The open top of an isopropanol container, 290 × 530 mm outside with welded stainless walls only 2 mm thick and 610 mm high, needs an edge that keeps the walls straight and gives the lid a flat seat. The lid, about 10 kg with its pump, presses a soft foam gasket 8 mm wide, whose middle runs 10 mm inside the container's outer edge, and the lid's skirt hangs 2 mm outside the walls. Pump tube and level float hang through the opening, reaching no further than 110 mm from the centre across the width. The seam has to be vapour-tight; four containers are built each year.

The seat must be flat, continuous and weldable to thin stainless walls. A one-piece frame, laser-cut from 4 mm 304 sheet, has no corner joints to leak or to grind flush. It is welded round the top of the walls and passivated with the container.

Outside it matches the walls at 290 × 530 mm, so the lid's skirt keeps its 2 mm gap. The band is 20 mm wide. The 8 mm gasket lies in its middle, with 6 mm of flat either side for small errors in placing the lid.

The opening is 250 × 490 mm, 15 mm clear of the float. Lying flat, the band is 20 mm deep against a push from the side, where the bare wall has only 2 mm. The inner corners have a 4 mm radius, the outer ones 2 mm.

CAD program (FreeCAD, mm):

```python
"""Tank rim."""

import FreeCAD as App
import Part
from FreeCAD import Vector

TANK_W = 290
TANK_LENGTH = 530
TANK_RIM = 20
TANK_RIM_T = 4


def rounded_rectangle(width, height, radius):
    """A rectangular face with rounded corners, centred on the origin."""
    x, y, r = width / 2, height / 2, radius
    up = Vector(0, 0, 1)
    return Part.Face(Part.Wire([
        Part.makeLine(Vector(-x + r, -y, 0), Vector(x - r, -y, 0)),
        Part.makeCircle(r, Vector(x - r, -y + r, 0), up, 270, 360),
        Part.makeLine(Vector(x, -y + r, 0), Vector(x, y - r, 0)),
        Part.makeCircle(r, Vector(x - r, y - r, 0), up, 0, 90),
        Part.makeLine(Vector(x - r, y, 0), Vector(-x + r, y, 0)),
        Part.makeCircle(r, Vector(-x + r, y - r, 0), up, 90, 180),
        Part.makeLine(Vector(-x, y - r, 0), Vector(-x, -y + r, 0)),
        Part.makeCircle(r, Vector(-x + r, -y + r, 0), up, 180, 270),
    ]))


def tank_frame(width):
    """The sketch of a band along the middle of the container's rim."""
    outer = rounded_rectangle(TANK_W - TANK_RIM + width, TANK_LENGTH - TANK_RIM + width, 2)
    inner = rounded_rectangle(TANK_W - TANK_RIM - width, TANK_LENGTH - TANK_RIM - width, 4)
    return outer.cut(inner)


result = tank_frame(TANK_RIM).extrude(Vector(0, 0, TANK_RIM_T))  # it keeps the walls straight, and is the gasket's seat
Part.show(result)
```
